Thirteen cables run side by side over the flat steel floor of a robot's base before they loop up into a turning joint, and this piece must hold them down so that the joint's twisting never pulls on their connectors. The row, 0.2 mm apart from cable to cable, has six cables of 2.5 mm, then five of 3.5 mm, one of 4.5 mm and one of 2.5 mm; all have soft braided sleeves that may be pressed by at most a fifth of their diameter, and a circuit board's edge lies 31 mm from the middle of the row. The base is dry and closed, the cables are laid in by hand from above, and 60 pieces are needed a year.

A flat bar would grip the 4.5 mm cable and leave the 2.5 mm ones loose. I cut the underside in steps instead, each 85 % of its cable's diameter high: 2.1, 3.0 and 3.8 mm. Every sleeve is then pressed by 15 % as drawn, inside the allowed fifth. But sintering can miss a height by 0.3 mm, and a 2.1 mm step that comes out at 1.8 mm presses its cable by over a quarter. So each clamp is stood on a flat plate before it is fitted, and drill shanks of 2.0, 2.8 and 3.6 mm must pass under its three heights of step; a step that stops its shank is filed until it passes. A 2.1 mm step that comes out at 2.4 mm presses its cable by only 3 % and may let it slip. So shanks of 2.3, 3.2 and 4.1 mm, which mark a squeeze of 8 % or a little more, must not pass; if one does, the clamp's two feet are rubbed down evenly on abrasive paper until it stops, before any step is filed. The steps join into one opening 42.3 mm wide, so there are no thin ribs between cables to break.

Sintered nylon gives these steps without tooling, and its edges are kind to the sleeves.

Two M3 screws stand 52 mm apart, outside the row, with 3 mm of nylon between each hole and the opening. Between them the bar must not bow, or the middle cables would slip, so it is 15 mm high and keeps 11 mm above the deepest step. It is 8 mm wide and 60 mm long, which ends 1 mm short of the circuit board.

CAD program (build123d, mm):

```python
"""Floor clamp."""

import math
from dataclasses import dataclass, replace
from functools import cache
from build123d import *

HEAD_SINK = 0.4
PITCH = {3: 0.5, 4: 0.7, 5: 0.8, 6: 1, 8: 1.25}
CLEARANCE = {3: 3.4, 4: 4.5, 5: 5.5, 6: 6.6, 8: 9}
COUNTERBORE = {3: 6.2, 4: 7.6, 5: 9.2, 6: 10.6, 8: 14}
WASHER = {4: (9, 0.8), 5: (10, 1)}  # captive under the heads that bear on slots
STOCK_LENGTHS = (6, 8, 10, 12, 14, 16, 20, 25, 30, 35, 40, 45, 50)
BOTTOM = (Align.CENTER, Align.CENTER, Align.MIN)
TOP = (Align.CENTER, Align.CENTER, Align.MAX)
FLOOR_CLAMP_H = 15
FLOOR_GAP = 0.2
HEAVY_D = 4.5
POWER_D = 3.5
ENCODER_D = 2.5
EARTH_D = 2.5
SLEEVE_SQUEEZE = 0.15
CLAMP_W = 8
FLOOR_SCREW_X = 26
UP = (0, 0, 1)
RIGHT = (1, 0, 0)
BACK = (0, 1, 0)


def seat(origin, z_dir=UP, x_dir=None):
    return Plane(origin, x_dir=x_dir or (BACK if z_dir[0] else RIGHT), z_dir=z_dir).location


def both(*values):
    return [side * v for v in values for side in (-1, 1)]


@dataclass
class Screws:
    """Like screws: their thread, the places that their heads bear on (z points to the head), and the thickness that they clamp."""
    d: int
    spots: list
    grip: float
    kind: str = "ISO4762"
    bite: float = 1.5

    washer_t = property(lambda s: WASHER[s.d][1] if s.kind == "ISO10644" else 0)
    length = property(lambda s: next(n for n in STOCK_LENGTHS if n >= s.washer_t + s.grip + s.bite * s.d - 0.01))
    tap_depth = property(lambda s: math.ceil(2 * (s.length - s.washer_t - s.grip + 1.5 * PITCH[s.d])) / 2)
    name = property(lambda s: f"{dict(ISO4762='Cap', ISO7380='Button', ISO10644='Washer')[s.kind]} screw M{s.d}x{s.length}")

    def at(self, place):
        return replace(self, spots=[place * spot for spot in self.spots])


def screws(d, points, way, grip, **more):
    """Heads on the face at these points."""
    return Screws(d, [seat(p, way) for p in points], grip, **more)


def cable_d(axis, kind):
    return {"power": HEAVY_D if axis in (1, 2) else POWER_D, "encoder": ENCODER_D, "earth": EARTH_D}[kind]


def gripped_d(cable):
    return cable_d(*cable) * (1 - SLEEVE_SQUEEZE)


def side_by_side(widths, gap):
    """The middles of things of these widths in a row about zero."""
    edge, middles = -(sum(widths.values()) + gap * (len(widths) - 1)) / 2, {}
    for key, width in widths.items():
        middles[key] = edge + width / 2
        edge += width + gap
    return middles


BOND = (None, "earth")  # a cable is known by its motor's axis and its kind; the bonding wires have no axis
FLOOR_CABLES = [*[(axis, kind) for kind in ("encoder", "power") for axis in range(7, 1, -1)], BOND]
FLOOR_ROW = side_by_side({cable: cable_d(*cable) for cable in FLOOR_CABLES}, FLOOR_GAP)
FLOOR_CLAMP_SCREWS = screws(3, [(x, 0, FLOOR_CLAMP_H) for x in both(FLOOR_SCREW_X)], UP, FLOOR_CLAMP_H)


def clearance_holes(pattern, sunk=False):
    with Locations(*pattern.spots):
        Cylinder(CLEARANCE[pattern.d] / 2, pattern.grip, align=TOP, mode=Mode.SUBTRACT)
        if sunk:
            Cylinder(COUNTERBORE[pattern.d] / 2, pattern.d + HEAD_SINK, align=BOTTOM, mode=Mode.SUBTRACT)


@cache
def make_floor_clamp():
    """Presses each cable onto the base's floor (z = 0), ahead of the loop up into the turning joint."""
    with BuildPart() as clamp:
        with BuildSketch():
            SlotCenterToCenter(2 * FLOOR_SCREW_X, CLAMP_W)
        extrude(amount=FLOOR_CLAMP_H)
        with BuildSketch(Plane.XZ):
            for cable, x in FLOOR_ROW.items():
                with Locations((x, 0)):
                    Rectangle(cable_d(*cable) + 2 * FLOOR_GAP, gripped_d(cable), align=(Align.CENTER, Align.MIN))
        extrude(amount=CLAMP_W, both=True, mode=Mode.SUBTRACT)
        clearance_holes(FLOOR_CLAMP_SCREWS)
    return clamp.part


result = make_floor_clamp()
```
